Foot and column of a SCARA robot arm; 400 a year, without steel moulds. Datum: shoulder axis at the pedestal, x forward.
- Pedestal: M12 bolts at x = 85 and −115, y = ±107; 8 mm dowels at x = 85, y = ±75.
- Shoulder drive on the top face, z = 224: 112 mm pilot, sixteen M6 on 135 mm. Its 80 mm square motor hangs to z = 78, its plugs to 46, and must come out downward.
- The arm sweeps 8 mm above the top. Its 24 mm striker, at radius 122, reaches down to z = 216 and must stop just past ±132°, softly first.
- Cable pipe, 35 mm bore, at x = −141; its plate takes M4 screws at x = −102.5, y = ±33.5 and x = −165, y = ±52.
- Connector plate, 160 x 182 mm, upright at x = −172, centred at z = 114, with ten M4 screws round its edge. Behind it, an M4 earth screw at y = 0, z = 48.
- Zero: a 6 mm gauge key at y = −30 enters a slot in the top and one in the arm's underside.
- For the user: two M5 threads in the top, at x = −164, y = ±75.
- Load: 300 N m tilting, 311 N m twisting. IP54.

The base has to be a stiff, closed housing with accurate faces at foot, top and rear. Sand-cast A356 round one core gives the room for motor and cables without a steel mould; foot, top and rear are then milled.

The walls are 11 mm. As a plain tube the column sees 300,000 / (π x 91² x 11) = about 1 MPa, so casting and threads set the thickness, not strength. The top is 16 mm thick for the M6 threads.

A 120 mm hole in the floor passes the motor, which measures about 105 mm over its rounded corners. The foot is relieved by 5 mm between two rails, so it sits firmly and a lid can lie under the hole.

A 32 mm notch, 10 mm deep, in each flank receives the striker. A sunk buffer stands 2 mm proud of its end wall: contact comes at 132.3°, and solid metal at 133.3°. The rear window is 124 x 148 mm, wide enough for hands and plugs.

CAD program (build123d, mm):

```python
"""Base."""

import math
from typing import NamedTuple
from build123d import *

ZERO_W, ZERO_DEPTH, ZERO_Y = 6, 2, 30  # slot in the top, for the 6 mm gauge key that sets the zero of J1, the shoulder
DRAFT, STOCK, LEAD_IN = 1, 3, 0.5  # of the castings; lead-in chamfer of seats
PITCH = {3: 0.5, 4: 0.7, 5: 0.8, 6: 1, 8: 1.25, 10: 1.5, 16: 2}
BASE_H, COLUMN_R, BOX_HALF, BOX_REAR, BOX_BLEND = 224, 96.5, 91, 172, 20
FLANGE_FRONT, FLANGE_HALF, FLANGE_T, FLANGE_CORNER = 104, 120, 20, 10
CHANNEL_W, CHANNEL_H = 170, 5  # relief between the two foot rails
BOLT_D, BOLT_FRONT, BOLT_PITCH, BOLT_SPAN = 14, 85, 200, 214  # for four M12 floor bolts on ISO 7089 washers
DOWEL_D, DOWEL_SPAN = 8, 150  # 8 H7, for ISO 2338 pins
BASE_WALL, BASE_FLOOR, BASE_DECK = 11, 14, 16
WINDOW_W, WINDOW_H, WINDOW_Z = 124, 148, 114  # service opening at the rear
HATCH_X, HATCH_L, HATCH_W = -139.5, 42, 62  # under the riser plate
FLOOR_HOLE_D = 120
FLOOR_LID_PCD = 136
EARTH_LOBE_W, EARTH_SINK = 16, 5  # on the service opening's sill
STOP_R, NOTCH_ANGLE, NOTCH_D, NOTCH_DEPTH = 122, 131.3, 32, 10  # J1's striker runs into a notch in each flank
NOTCH_BUFFER_ANGLE, NOTCH_BUFFER_D = 141.2, 14  # sunk in the notch's end wall, and 2 mm proud of it
CASE_PCD = 135
CASE_SCREWS = 16
ADAPTER_PILOT_D = 112


def up(z):
    return Plane.XY.offset(z)


def down(z):
    return Plane((0, 0, z), (1, 0, 0), (0, 0, -1))


def circle_of(pcd, count, start=0, x=0):
    return [polar(pcd / 2, start + 360 * k / count, x) for k in range(count)]


def polar(r, angle, x=0):
    return x + r * math.cos(math.radians(angle)), r * math.sin(math.radians(angle))


def pairs(xs, y):
    return [(x, side * y) for x in xs for side in (1, -1)]


def lean(height, angle=DRAFT):
    return height * math.tan(math.radians(angle))


class Holes(NamedTuple):
    """Like holes in a face whose normal points out of the metal. kind: drill, flat, ream or tap."""
    face: Plane
    at: list
    d: float
    depth: float
    kind: str = "drill"
    blind: bool = False

    @property
    def drilled(self):
        """Depth of the full drill: a blind thread has three more pitches under it."""
        return self.depth + (3 * PITCH[self.d] if self.kind == "tap" and self.blind else 0)

    def seats(self, height=0):
        """Places for the screws, at a height over the face."""
        return [self.face.location * Pos(x, y, height) for x, y in self.at]


def mirrored(r, angle):
    return [polar(r, angle), polar(r, -angle)]


def rod(d, z0, z1, at=((0, 0),), mode=Mode.ADD):
    with Locations(*[(x, y, (z0 + z1) / 2) for x, y in at]):
        Cylinder(d / 2, abs(z1 - z0), mode=mode)


def bore(d, z0, z1, at=((0, 0),)):
    rod(d, z0, z1, at, Mode.SUBTRACT)


def drill(*sets):
    for holes in sets:
        with Locations(*holes.seats(-holes.depth / 2)):
            Cylinder(holes.d / 2, holes.depth, mode=Mode.SUBTRACT)
        if holes.drilled > holes.depth:
            with Locations(*holes.seats(-holes.drilled / 2)):
                Cylinder((holes.d - PITCH[holes.d]) / 2, holes.drilled, mode=Mode.SUBTRACT)


def chamfered(outline):
    """An outline of (r, z) corners; a third number chamfers that corner."""
    points = []
    for before, corner, after in zip(outline[-1:] + outline[:-1], outline, outline[1:] + outline[:1]):
        here = Vector(*corner[:2])
        ends = [here + (Vector(*other[:2]) - here).normalized() * corner[2] for other in (before, after)] if len(corner) > 2 else [here]
        points += [(p.X, p.Y) for p in ends]
    return points


def spin(outline, mode=Mode.ADD, at=Location()):
    with BuildSketch(Plane.XZ) as section:
        Polygon(*chamfered(outline), align=None)
    revolve(section.sketch.moved(at), Axis(at.position, Plane(at).z_dir), mode=mode)


def seat(face, x, d, depth):
    """A bored seat with a lead-in."""
    spin([(0, 0), (0, -depth), (d / 2, -depth), (d / 2, -LEAD_IN), (d / 2 + LEAD_IN, 0)], Mode.SUBTRACT, face.location * Pos(x, 0))


def pad(face, length, width, radius, x=0, y=0):
    with BuildSketch(face) as plan:
        with Locations((x, y)):
            RectangleRounded(length, width, radius)
    return plan.sketch


def zero_slot(face, x0, x1, y=0):
    with BuildSketch(face) as plan:
        with Locations(((x0 + x1) / 2, y)):
            SlotOverall(x1 - x0, ZERO_W)
    return plan.sketch


def level_edges(shape, z):
    return [e for e in shape.edges() if abs(e.position_at(0).Z - z) < 1e-4 and abs(e.position_at(0.5).Z - z) < 1e-4]


REAR_FACE = Plane((-BOX_REAR, 0, WINDOW_Z), (0, -1, 0), (-1, 0, 0))
CASE_AT = circle_of(CASE_PCD, CASE_SCREWS, 180 / CASE_SCREWS)
FLOOR_BOLTS = Holes(down(0), pairs((BOLT_FRONT - BOLT_PITCH, BOLT_FRONT), BOLT_SPAN / 2), BOLT_D, FLANGE_T + 4)
FLOOR_DOWELS = Holes(down(CHANNEL_H), pairs([BOLT_FRONT], DOWEL_SPAN / 2), DOWEL_D, FLANGE_T - CHANNEL_H, "ream")
BASE_CASE_TAPS = Holes(up(BASE_H), CASE_AT, 6, BASE_DECK, "tap")
NOTCHES = Holes(up(BASE_H), mirrored(STOP_R, NOTCH_ANGLE), NOTCH_D, NOTCH_DEPTH, "flat", True)
NOTCH_BUFFER_SEATS = Holes(up(BASE_H), mirrored(STOP_R, NOTCH_BUFFER_ANGLE), NOTCH_BUFFER_D + 0.5, NOTCH_DEPTH, "flat", True)
BASE_STOP_TAPS = Holes(up(BASE_H - NOTCH_DEPTH), NOTCH_BUFFER_SEATS.at, 8, 15, "tap", True)
BASE_ZERO = zero_slot(up(BASE_H), 70, 100, -ZERO_Y)
RISER_PLATE_TAPS = Holes(up(BASE_H), pairs([-102.5], 33.5) + pairs([-165], 52), 4, 10, "tap", True)
USER_TAPS = Holes(up(BASE_H), pairs([-164], 75), 5, 10, "tap", True)
REAR_TAPS = Holes(REAR_FACE, pairs((-70, 0, 70), 82) + pairs((-70, 70), 27), 4, BASE_WALL + 1, "tap")
BASE_EARTH_SEAT = Holes(REAR_FACE, [(0, (EARTH_LOBE_W - WINDOW_H) / 2)], EARTH_LOBE_W + 2, EARTH_SINK, "flat", True)
BASE_EARTH_TAP = Holes(REAR_FACE.offset(-EARTH_SINK), BASE_EARTH_SEAT.at, 4, BASE_WALL - EARTH_SINK, "tap")
FLOOR_LID_TAPS = Holes(down(CHANNEL_H), circle_of(FLOOR_LID_PCD, 6, 30), 4, BASE_FLOOR - CHANNEL_H, "tap")


def column_plan(z, inset, rear):
    """The column and the box behind it, at height z."""
    inset += lean(z - FLANGE_T)
    with BuildSketch(up(z)) as plan:
        with Locations(Rot(0, 0, 180)):
            Circle(COLUMN_R - inset)
        Rectangle(rear, 2 * (BOX_HALF - inset), align=(Align.MAX, Align.CENTER))
        fillet([v for v in plan.vertices() if -rear / 2 < v.X < 0], BOX_BLEND + inset)
    return plan.sketch


def base_outside(stock=0):
    """The base as the sand forms it; stock lies on foot, top and rear."""
    top, rear = BASE_H + stock, lambda z: BOX_REAR + (2 * stock - lean(z + stock) if stock else 0)
    with BuildPart() as part:
        flanges = []
        for z in (-stock, FLANGE_T):
            with BuildSketch(up(z), mode=Mode.PRIVATE) as flange:
                with Locations((-rear(z), 0)):
                    Rectangle(rear(z) + FLANGE_FRONT - lean(z), 2 * (FLANGE_HALF - lean(z)), align=(Align.MIN, Align.CENTER))
                fillet(flange.vertices().group_by(Axis.X)[-1], FLANGE_CORNER)
            flanges.append(flange.sketch)
        loft(flanges, ruled=True)
        loft([column_plan(z, 0, rear(z)) for z in (FLANGE_T, top)], ruled=True)
        fillet([e for e in level_edges(part, FLANGE_T) if 1 - BOX_REAR < e.position_at(0.5).X < COLUMN_R + 1 and abs(e.position_at(0.5).Y) < COLUMN_R + 1], 3)
    return part.part


def base_room():
    """The cored room for the J1 motor and the harness, with its openings."""
    ceiling, rear = BASE_H - BASE_DECK, BOX_REAR - BASE_WALL
    with BuildPart() as part:
        loft([column_plan(z, BASE_WALL, rear) for z in (BASE_FLOOR, ceiling)], ruled=True)
        fillet(level_edges(part, BASE_FLOOR) + level_edges(part, ceiling) + [e for e in part.edges() if e.position_at(0.5).X < 0.1 - rear and abs(e.tangent_at(0.5).Z) > 0.9], 4)
        bore(22, ceiling - 17, ceiling, BASE_STOP_TAPS.at)  # bosses under the buffers
        mouth = REAR_FACE.offset(3 * STOCK)
        extrude(pad(mouth, WINDOW_W, WINDOW_H, 12) - pad(mouth, EARTH_LOBE_W, 2 * EARTH_LOBE_W, 7, 0, -WINDOW_H / 2), BASE_WALL + 4 * STOCK, dir=(1, 0, 0))
        extrude(pad(up(ceiling - 5), HATCH_L, HATCH_W, 12, HATCH_X), BASE_DECK + 5 + STOCK)
        rod(FLOOR_HOLE_D, -STOCK, BASE_FLOOR + 1)
        rod(ADAPTER_PILOT_D - 2 * STOCK, ceiling - 5, BASE_H + STOCK)
    return part.part


with BuildPart() as part:
    add(base_outside())
    add(base_room(), mode=Mode.SUBTRACT)
    Box(3 * BOX_REAR, CHANNEL_W, 2 * CHANNEL_H, mode=Mode.SUBTRACT)
    seat(up(BASE_H), 0, ADAPTER_PILOT_D, BASE_DECK + 1)
    extrude(BASE_ZERO, -ZERO_DEPTH, mode=Mode.SUBTRACT)
    drill(FLOOR_BOLTS, FLOOR_DOWELS, BASE_CASE_TAPS, NOTCHES, NOTCH_BUFFER_SEATS, BASE_STOP_TAPS, RISER_PLATE_TAPS, USER_TAPS, REAR_TAPS, BASE_EARTH_SEAT, BASE_EARTH_TAP, FLOOR_LID_TAPS)

result = part.part
```
